- Body shell of a jointed fetus for birth training. A metal core inside carries push and turn; this shell gives the shape and carries limbs and head.
- Datum: the rump's flat end, X toward the head, Z toward the belly.
- Rump: a core socket, 24 x 20 mm with 3.5 mm corners, is bonded in on the axis.
- Limbs: 5 mm axles run across at X 28, Z 15 (hips) and X 138, Z -13 (shoulders). Each limb is 24 mm thick, on a washer squeezed to 1.6 mm, pressed by 32 N.
- Neck: 6 mm cross pin at X 182. The head's collar is 38 mm wide inside, with a washer squeezed to 1.6 mm on each side. A 22 x 16 mm metal fork swings 27 degrees each way about the pin.
- Navel: an 8 mm cord enters at X 76.
- Everything must pass a canal 116 x 130 mm at any angle.
- 400 a year.

The canal settles the width. Two limbs with their washers take 51 mm, so I cut the trunk flat at 53 mm. That gives 104 mm overall and leaves room to turn in 116. The flats also serve as faces for the limbs to swing on.

The shell is rotomoulded in soft vinyl, 4 mm thick, in one piece with the neck. Axle holes are drilled 0.1 mm under size, so that the axles sit tight and only the limbs turn.

On their own, the flats are too weak for the 32 N that presses each limb on. Taken as a clamped disc 46 mm across, 4 mm of soft vinyl (about 4 MPa) gives some 9 mm under the 18 mm washer. Stretch in the wall and the slackening spring may halve that, but the limb still sinks past its 1.6 mm gap and rubs on the trunk. So I ask the axles' designer for a spacer on each axle between the inner walls, 45 mm long in all: a metal tube of 7 mm outside and 5.2 mm bore, with a 15 mm washer, 1.2 mm thick, glued to each end. Both spacers go in through the rump window ahead of the core, whose 18 mm round bar they clear by 0.5 mm at the shoulders. The soft walls spread 1.2 mm a side while a spacer is turned crosswise, and its axle is pushed through to hold it before the core follows. Both spacers are still to come, and the fetus must not be made without them. The shell needs no new shape for them: its flats are flat inside too, 45 mm apart. Backed by the 15 mm washer, the wall gives only about 0.2 mm: 32 N on 155 mm² is 0.2 MPa, which squeezes 4 mm of vinyl by 5%.

The neck is a ball of 20.5 mm radius, cut to 34.8 mm between the washers. A slot of 24 x 34 mm is routed into its top. It clears the metal fork by 1 mm on each side and leaves it free to nod 27 degrees.

The rump window is 0.1 mm larger than the socket, for glue. The navel hole is just the cord's 8 mm, so it closes round the cord. A shallow seam line rings the waist.

The part in CadQuery (millimetres):

```python
"""Fetal trunk."""

import math
import cadquery as cq

FAR = 300
ARM_WALL = 4
LIMB_PRESS = 0.1
ADAPTER = (24, 20, 3.5)
FETAL_NECK = 182
FETAL_BALL_R = 20.5
FETAL_BALL_WIDTH = 34.8
# x, half width, back, front, widest line, fullness
FETAL_TRUNK = [(-5, 19, -18, 18, 0, 2.4), (6, 27, -29, 28, 0, 2.8), (28, 32, -37, 36, 0, 3.2), (84, 33, -41, 40, 0, 3), (132, 33, -37, 34, 0, 3.2), (149, 31, -31, 27, 0, 3.2),
               (158, 22, -21, 19, 0, 2.6), (163, 16, -14.5, 14.5, 0, 2.2), (176, 14, -13, 13, 0, 2)]
FETAL_HIP, FETAL_SHOULDER, FETAL_NAVEL, FETAL_WIDTH, CORD_D = (28, 15), (138, -13), (76, 0, 40), 53, 8
FETAL_PIN = 5
FETAL_NECK_PIN = 6
FETAL_WAIST, WAIST_SEAM = 58, (1.5, 0.6)
BALL_WINDOW = (24, 34, 4)


def running(steps):
    """The distance run at the start and after each step."""
    run = [0]
    for step in steps:
        run.append(run[-1] + step)
    return run


def stations(rows, count):
    """Evenly spaced rows on fair curves through the given ones."""
    steps = [math.hypot(b[0] - a[0], max(abs(v - u) for u, v in zip(a[1:4], b[1:4]))) for a, b in zip(rows, rows[1:])]
    rates = [[(v - u) / h for u, v in zip(a, b)] for a, b, h in zip(rows, rows[1:], steps)]
    slopes = [rates[0], *([2 * p * q / (p + q) if p * q > 0 else 0 for p, q in zip(a, b)] for a, b in zip(rates, rates[1:])), rates[-1]]
    run, out = running(steps), []
    for i in range(count):
        s = run[-1] * i / (count - 1)
        k = min(sum(r <= s for r in run), len(steps)) - 1
        t, h = (s - run[k]) / steps[k], steps[k]
        out.append([(1 + 2 * t) * (1 - t) ** 2 * a + t * (1 - t) ** 2 * h * p + t * t * (3 - 2 * t) * b + t * t * (t - 1) * h * q
                    for a, b, p, q in zip(rows[k], rows[k + 1], slopes[k], slopes[k + 1])])
    return out


def ring(row, count=6):
    """Points round one section, from the middle of the back; count is their number on a quarter."""
    x, half, back, front, mid, power = row
    side = []
    for high, start in ((back - mid, 90), (front - mid, 0)):
        fine = []
        for k in range(91):
            t = math.radians(abs(start - k))
            r = (math.cos(t) ** power + math.sin(t) ** power) ** (1 / power)
            fine.append((half * math.cos(t) / r, mid + high * math.sin(t) / r))
        run = running(map(math.dist, fine, fine[1:]))
        for k in range(count):
            s = run[-1] * k / count
            i = sum(r <= s for r in run) - 1
            side.append([u + (v - u) * (s - run[i]) / (run[i + 1] - run[i]) for u, v in zip(fine[i], fine[i + 1])])
    return [cq.Vector(x, y, z) for y, z in (*side, (0, front), *((-y, z) for y, z in side[:0:-1]))]


def levelled(points):
    """The points of an end section, laid into one plane."""
    centre = sum(points, cq.Vector()) / len(points)
    normal = sum(((a - centre).cross(b - centre) for a, b in zip(points, points[1:] + points[:1])), cq.Vector()).normalized()
    return [p - normal * (p - centre).dot(normal) for p in points]


def skin(rows, wall=0, count=44):
    """A smooth solid lofted along X through rows; with wall it is the room inside."""
    net = [ring(r) for r in stations(rows, count)]
    n = len(net[0])
    if wall:
        net = [[p - (r[(j + 1) % n] - r[j - 1]).cross(net[min(i + 1, count - 1)][j] - net[max(i - 1, 0)][j]).normalized() * wall
                for j, p in enumerate(r)] for i, r in enumerate(net)]
    net = [levelled(net[0]), *net[1:-1], levelled(net[-1])]
    wires = [cq.Wire.assembleEdges([cq.Edge.makeSpline(r, periodic=True, parameters=list(range(n + 1)))]) for r in net]
    return cq.Workplane(obj=cq.Solid.makeLoft(wires))


def between_flats(width):
    """All that lies between two flats across Y."""
    return cq.Workplane("XY").box(2 * FAR, width, FAR)


def fetal_trunk_form(wall):
    # flats on which the limbs swing; they need the axles' spacers behind them
    form = skin(FETAL_TRUNK, wall).intersect(
        cq.Workplane("XY", origin=(wall, 0, 0)).box(FAR, FETAL_WIDTH - 2 * wall, FAR, centered=(False, True, True))
    )
    if not wall:
        width, depth = WAIST_SEAM
        # the seam round the waist
        core = skin(FETAL_TRUNK, depth).intersect(between_flats(FETAL_WIDTH - 2 * depth))
        seam = (
            cq.Workplane("XY", origin=(FETAL_WAIST, 0, 0))
            .box(width, FAR, FAR, centered=(False, True, True))
            .cut(core)
        )
        form = form.cut(seam)
    # the head nods on this ball
    ball = (
        cq.Workplane("XY")
        .sphere(FETAL_BALL_R - wall)
        .rotate((0, 0, 0), (0, 1, 0), 90)
        .translate((FETAL_NECK, 0, 0))
        .intersect(between_flats(FETAL_BALL_WIDTH - 2 * wall))
    )
    return form.union(ball)


FETAL_HOLE = FETAL_PIN - LIMB_PRESS

drive_socket = (
    cq.Workplane("YZ", origin=(-1, 0, 0))
    .rect(ADAPTER[0] + 0.1, ADAPTER[1] + 0.1)
    .extrude(ARM_WALL + 3)
    .edges("|X")
    .fillet(ADAPTER[2])
)
clevis_slot = (
    cq.Workplane("YZ", origin=(FETAL_NECK + FETAL_BALL_R + 1, 0, 0))
    .rect(BALL_WINDOW[0], BALL_WINDOW[1])
    .extrude(-(FETAL_BALL_R - 1))
    .edges("|X")
    .fillet(BALL_WINDOW[2])
)
limb_holes = (
    cq.Workplane("XZ")
    .pushPoints([FETAL_HIP, FETAL_SHOULDER])
    .circle(FETAL_HOLE / 2)
    .extrude(FETAL_WIDTH / 2 + 1, both=True)
)
neck_hole = (
    cq.Workplane("XZ")
    .center(FETAL_NECK, 0)
    .circle((FETAL_NECK_PIN + 0.1) / 2)
    .extrude(FETAL_BALL_WIDTH / 2 + 1, both=True)
)
# the cord passes the navel
cord_hole = (
    cq.Workplane("XY", origin=FETAL_NAVEL)
    .workplane(offset=1)
    .circle(CORD_D / 2)
    .extrude(-(ARM_WALL + 2))
)

result = (
    fetal_trunk_form(0)
    .cut(fetal_trunk_form(ARM_WALL))
    .cut(drive_socket)
    .cut(clevis_slot)
    .cut(limb_holes)
    .cut(neck_hole)
    .cut(cord_hole)
)
```
